Please design the plate that closes the nose of a small tracked inspection robot and carries its lamps. Measure x from the middle, y back from the plate's front face, z up from the floor.

- Side plates: inner faces at x ±89.5. Their front edges stand at y 0 down to z 65, then run back at 45° to y 11, z 54.
- Deck: underside at z 102, M3 screws from above at x ±49, y 11.5.
- Base: top at z 55.2, M3 screws from below at x ±22, y 17.5.
- Two lamps: M10 stems, 21 mm heads, at x ±70, z 84.
- Rangefinder: two 16 mm cans at x ±13, z 84, which must not touch the plate. Its bracket takes M3 screws from the front at x ±49, z 90.

The lamps meet a wall before the plate does, with up to about 35 N between them. It is damp and gritty, and nobody can reach inside once the hull is closed. We build 100 a year.

The plate has to close the nose, hold lamps against a 35 N push and take screws from above and below with no hand inside. One piece of 2 mm 5052 does this, laser-cut, bent three times and anodised. At 100 a year it needs no tool of its own.

The whole plate is 178.6 mm wide, which leaves 0.2 mm on each side in the 179 mm gap between the side plates. A width of 179 mm leaves no play: a plate cut 0.1 mm over, or swollen at the ends of its bends, binds and pushes them apart. Its top folds back into a lip 18 mm deep under the deck. The bottom follows the side plates' 45° cut and ends in a lip on the base, 24 mm back from the face. Both lips have 4.2 mm holes for M3 clinch nuts, with 6.5 mm of metal behind each hole's centre.

The cans get 17.5 mm holes, which leaves 0.75 mm all round. The bracket can shift 0.2 mm on its M3 screws and the rangefinder's board 0.1 mm on its M2 screws, 0.3 mm together, and 0.45 mm is left after that shift. Holes of 16.5 mm leave 0.25 mm all round, which is 0.05 mm too little, so a can may touch the plate. The lamp holes are 10.3 mm and the bracket's screw holes 3.4 mm.

The model, in build123d:

```python
"""Front plate."""

import math
from collections import namedtuple
from build123d import *

SHEET = 2
SKIN = 1.2  # base, lid, rear and stiffening plates
SIDE_T = 2.5  # the side plates carry the overhung wheels, and are of the hard alloy
M3_HOLE = 3.4
CLINCH_HOLE = 4.2
HULL_W, FLOOR_Z, DECK_Z = 184, 54, 104
CHIN = 11  # the end plates fold back at 45 degrees over this height
SIDE_X = HULL_W / 2 - SIDE_T  # inner face of a side plate
SIDE_GAP = 0.2  # on each side, for the cut and the swollen ends of the bends
LIP_Z, SILL_Z = DECK_Z - SHEET, FLOOR_Z + SKIN  # under the deck; on the base
TOP_LIP = 18
LOW_LIP = 24
LIP_HOLE = 11.5
LOW_LIP_HOLE = 17.5
LIP_SCREW_X = 22
SENSOR_Z, HEAD_LAMP_X, CAN_PITCH, CAN_D = 84, 70, 26, 16
CAN_GAP = 0.75  # all round: the rangefinder can shift 0.3 mm on its screws
FRONT_SCREW_X, FRONT_SCREW_Z = 49, 90
Lamp = namedtuple("Lamp", "head height lens stem length")
BIG_LAMP = Lamp(21, 9, 14.5, 10, 14)
X, Y, Z = Vector(1, 0, 0), Vector(0, 1, 0), Vector(0, 0, 1)
ACROSS = Plane(origin=(0, 0, 0), x_dir=X, z_dir=-Y)  # sketches in x and z


def grid(w, h, x=0, y=0):
    """The corners of a rectangle, or the ends of a line if one side is 0."""
    return sorted({(x + i * w / 2, y + j * h / 2) for i in (-1, 1) for j in (-1, 1)})


def formed(plane, points, width, t=SHEET, r=None):
    """Sheet bent along a middle line that is sketched on the plane, as wide to one side as to the other; r is the inside radius."""
    r = r or t
    points = [Vector(p) for p in points]
    legs = [(b - a).normalized() for a, b in zip(points, points[1:])]
    corners = list(zip(points, legs[:1] + legs, legs + legs[-1:]))
    sides = {side: [p + Z.cross(a + b) * (side * t / 2 / (1 + a.dot(b))) for p, a, b in corners] for side in (-1, 1)}
    with BuildSketch(plane) as section:
        Polygon(*sides[-1], *reversed(sides[1]), align=None)
        for side, line in sides.items():
            for corner, (_, a, b) in zip(line[1:-1], corners[1:-1]):
                fillet(section.vertices().sort_by_distance(corner)[0], r if side * a.cross(b).Z > 0 else r + t)
    extrude(section.sketch, amount=width / 2, both=True)


def pierce(plane, d, spots, depth=SHEET):
    """Round holes from the plane into the piece."""
    with BuildSketch(plane) as holes:
        with Locations(*spots):
            Circle(d / 2)
    extrude(holes.sketch, amount=depth, mode=Mode.SUBTRACT)


def end_plate(t):
    """The section of the front and rear plates: a lip under the deck, the face, the chin and a lip on the base."""
    half = t / 2
    knee = half * math.tan(math.radians(22.5))
    chin, sill = FLOOR_Z + CHIN + knee, SILL_Z + half
    formed(Plane.YZ, [(TOP_LIP, LIP_Z - half), (half, LIP_Z - half), (half, chin), (CHIN - SKIN + knee, sill), (LOW_LIP, sill)], 2 * (SIDE_X - SIDE_GAP), t)
    pierce(Plane.XY.offset(LIP_Z - t), CLINCH_HOLE, grid(2 * FRONT_SCREW_X, 0, 0, LIP_HOLE), t)
    pierce(Plane.XY.offset(SILL_Z), CLINCH_HOLE, grid(2 * LIP_SCREW_X, 0, 0, LOW_LIP_HOLE), t)


face = ACROSS.offset(-SHEET)
with BuildPart() as plate:
    end_plate(SHEET)
    pierce(face, CAN_D + 2 * CAN_GAP, grid(CAN_PITCH, 0, 0, SENSOR_Z))
    pierce(face, BIG_LAMP.stem + 0.3, grid(2 * HEAD_LAMP_X, 0, 0, SENSOR_Z))
    pierce(face, M3_HOLE, grid(2 * FRONT_SCREW_X, 0, 0, FRONT_SCREW_Z))

result = plate.part
```
